- Carries a drone's camera mount on soft dampers, apart from the vibrating body.
- Datum: the aircraft's centre line, and the middle pair of dampers (y = 0, rearward positive).
- Below: ten silicone dampers at (±24.5, -53.5), (±34, -16), (±25, 0), (±34, 16) and (±15.5, 29). Their necks are 9.5 mm across, and their 13.5 mm lips are drawn up through the part. The deck has a spare pair of seats at (±15.5, -29). The dampers' grooves will suit a plate of up to 3 mm.
- Above: two side plates, 3 mm thick, at x = ±50.1. Each has tabs 12 mm long at y = -48 and -24, and M3 screws from below at y = -60, -36 and -12.
- Behind: a battery begins at y = 42, and must not be touched when the dampers give.
- Load at 3 g: 45 N at y = -50. The front dampers take 16 N each.
- Low mass. 400 a year.

The camera's weight comes down through the side plates and has to reach dampers far inboard, over a plate that has large windows to save mass.

- **Critical place:** a strip along each front edge, about 3 mm wide and 20.5 mm long, between side plate and front damper. If it carried that damper's 16 N alone, held at both ends, it would bend with 16 x 20.5 / 2 = 164 N mm. At 2.5 mm thick that is about 53 MPa.
- **Material:** 7075-T6 bears about 160 MPa for many loads. Phenolic laminate bears about 30, so it would fail here.
- **Damper seats:** 9.5 mm holes with a 0.4 mm chamfer on the underside, where the lips enter. The spare pair is cut too, for two more dampers.
- **Side plates:** slots take their tabs, so the screws only have to pull.
- **Outline:** 108 mm wide, ending at y = 38.5, clear of the battery.
- **Process:** routed from sheet in one set-up, chamfered side up. Slot corners are relieved for the cutter.

The model, in build123d:

```python
"""Floating base."""

from math import acos, sin, tan
from build123d import *

SIDES = (-1, 1)
M3_CLEAR = 3.2
TAB_PLAY = 0.1
SHEET_PLAY = 0.25
CORNER = 0.85
DAMPERS = [(24.5, -53.5), (34, -16), (25, 0), (34, 16), (15.5, 29)]
SPARE_SEAT = (15.5, -29)
DAMPER_NECK = 9.5
SEAT_LEAD_IN = 0.4
BASE_T = 2.5
BASE_HALF = 54
CHEEK_T = 3
ROD_L = 97.2
CHEEK_X = (ROD_L + CHEEK_T) / 2
T_SLOTS = (-60, -36, -12)
CHEEK_TABS, CHEEK_TAB_L = (-48, -24), 12


def pair(*points):
    """Each point and its twin across the centre line."""
    return [(s * x, y) for x, y in points for s in SIDES]


def outline(corners, radius=0):
    """A face through corners (x, y) or (x, y, own radius)."""
    stops = []
    for a, b, c in zip(corners[-1:] + corners[:-1], corners, corners[1:] + corners[:1]):
        at, r = Vector(b[:2]), b[2] if len(b) > 2 else radius
        back, on = (Vector(a[:2]) - at).normalized(), (Vector(c[:2]) - at).normalized()
        half = acos(back.dot(on)) / 2
        stops.append((at + back * r / tan(half), at + (back + on).normalized() * (r / sin(half) - r), at + on * r / tan(half)) if r else (at,))
    edges = []
    for here, there in zip(stops, stops[1:] + stops[:1]):
        if len(here) == 3:
            edges.append(Edge.make_three_point_arc(*here))
        edges.append(Edge.make_line(here[-1], there[0]))
    face = Face(Wire(edges))
    return face if face.normal_at().Z > 0 else -face


def whole(half):
    """The corners of a symmetric outline from those of its +x half."""
    return half + [(-p[0], *p[1:]) for p in half[::-1] if p[0]]


def twins(corners, radius=0):
    """A window and its mirror image."""
    return [outline([(s * p[0], *p[1:]) for p in corners], radius) for s in SIDES]


def mortise(length, width, along=TAB_PLAY, across=SHEET_PLAY):
    """A slot for a tab of that length on sheet of that width, with its corners relieved for the cutter."""
    length, width, inset = length + along, width + across, 1.3 * CORNER
    with BuildSketch() as slot:
        Rectangle(length, width)
        with GridLocations(length - inset, width - inset, 2, 2):
            Circle(CORNER)
    return slot.sketch


CHEEK_SCREWS = pair(*[(CHEEK_X, y) for y in T_SLOTS])
DAMPER_SEATS = pair(*DAMPERS, SPARE_SEAT)

half = [(21, -63, 6), (46, -80.5, 3), (BASE_HALF, -80.5, 3), (BASE_HALF, 11, 4), (42, 25.5, 8), (25.5, 26, 2), (25, 38.5, 9), (6, 38.5, 9), (5, 30.5, 1.5)]
with BuildPart() as base:
    with BuildSketch():
        add(outline(whole(half)))
        with Locations(pair(*[(CHEEK_X, y) for y in CHEEK_TABS])):
            add(mortise(CHEEK_TAB_L, CHEEK_T), rotation=90, mode=Mode.SUBTRACT)
        with Locations((0, 20)):
            Circle(7.5, mode=Mode.SUBTRACT)
        with Locations(pair((18, 15))):
            Circle(3.2, mode=Mode.SUBTRACT)
        add(twins([(2, -59), (12, -59), (14, -42), (2, -42)], 2), mode=Mode.SUBTRACT)
        add(twins([(27, -63.5, 1), (44, -75, 1), (44, -27, 2), (27, -27, 2), (27, -41, 2), (35, -48, 6), (35, -60, 6)]), mode=Mode.SUBTRACT)
        add(twins([(36, -6), (45, -9), (45, 9), (36, 6)], 2), mode=Mode.SUBTRACT)
        add(twins([(2, -19), (20, -19), (14, -5), (15, 9), (2, 9)], 2.5), mode=Mode.SUBTRACT)
        add(outline(whole([(6, -37), (6, -23)]), 3), mode=Mode.SUBTRACT)
    extrude(amount=BASE_T)
    with Locations(CHEEK_SCREWS):
        Hole(M3_CLEAR / 2)
    with Locations([Pos(x, y) * Rot(180, 0, 0) for x, y in DAMPER_SEATS]):
        CounterSinkHole(DAMPER_NECK / 2, DAMPER_NECK / 2 + SEAT_LEAD_IN, counter_sink_angle=90)

result = base.part
```
